On the front of a robot's shaker box sits the fixed half of a hand-operated cup mount. It carries the locating dowels and the thread for a thumb screw.

- Datum: the box's front face, and the height of the thumb screw; mm.
- Front plate: 3 thick, with two 4.5 holes 7 above and 7 below the datum height.
- The cup's bracket, 8 thick, lies against the holder's side, 5 from the line of those holes. It has 4.1 holes for 4 × 16 dowels, 14 above and below the datum, and a 5.5 hole for an M5 screw between them. All three lie 5 in front of the face.
- Room: 40 tall between the cup's ribs, and 11 from the face to the cup.
- Load: 24 N in any direction, and with it 32 N straight down from the shut lid, both 53 in front of the face.
- Wet with drink; 3,000 a year.

The holes fix almost everything here, so I look for a stock bar that holds them. Holes 5 mm from both the plate and the bracket lie in the middle of a 10 mm square bar. It is sawn 36 mm long from 304, drilled, reamed and tapped, and needs no milling.

The two dowel holes are reamed 0.03 mm under size, so the pins stay when the cup comes off. The M5 thread between them goes right through, which gives the thumb screw up to 10 mm to hold in.

From the plate side two M4 threads, 6.2 mm deep, lie between the cross holes and leave 2.5 mm of steel to them. A sideways 24 N on a 53 mm lever tips the bar over its edge, 5 mm from the screws: 1.27 N m / 0.005 m is 254 N, or 127 N for each screw. The lid's 32 N tip it over its lower end, 25 mm from the upper screw: 1.70 N m / 0.025 m is 68 N at most. That makes up to 195 N on the upper screw, which is little for an M4.

The part in CadQuery (millimetres):

```python
"""Cup holder. The cup's bracket slides onto its two dowels, and one thumb screw clamps it: the cup comes off by hand for washing.
x points up, with the thumb screw at x = 30; y points to the bracket; z points away from the box, whose front face lies at z = -5."""

import cadquery as cq

PITCH = {2: 0.4, 2.5: 0.45, 3: 0.5, 4: 0.7, 5: 0.8, 6: 1, 8: 1.25}
PIN_PRESS = 0.03  # reamed under a pin's size
BRACKET_SCREW = 30
BRACKET_DOWELS = (16, 44)
CUP_DOWEL = (4, 16)
HOLDER, HOLDER_X, HOLDER_SCREWS, HOLDER_THREAD = 10, (12, 48), (23, 37), 6.2
THUMB_THREAD = (5, 17)


def tap(body, plane, points, m, depth):
    """A blind thread, drilled two pitches deeper."""
    return (
        body.copyWorkplane(cq.Workplane(plane))
        .pushPoints(points)
        .cboreHole(m - PITCH[m], m, depth, depth + 2 * PITCH[m])
    )


side = cq.Workplane("XZ", origin=(0, -HOLDER / 2, 0))
front = cq.Plane(origin=(0, 0, -HOLDER / 2), xDir=(1, 0, 0), normal=(0, 0, -1))

part = (
    cq.Workplane("XY", origin=(sum(HOLDER_X) / 2, 0, 0))
    .box(HOLDER_X[1] - HOLDER_X[0], HOLDER, HOLDER)
    .copyWorkplane(side)
    .pushPoints([(x, 0) for x in BRACKET_DOWELS])
    .hole(CUP_DOWEL[0] - PIN_PRESS)
    .copyWorkplane(side)
    .pushPoints([(BRACKET_SCREW, 0)])
    .hole(THUMB_THREAD[0])
)
part = tap(part, front, [(x, 0) for x in HOLDER_SCREWS], 4, HOLDER_THREAD)

result = part
```
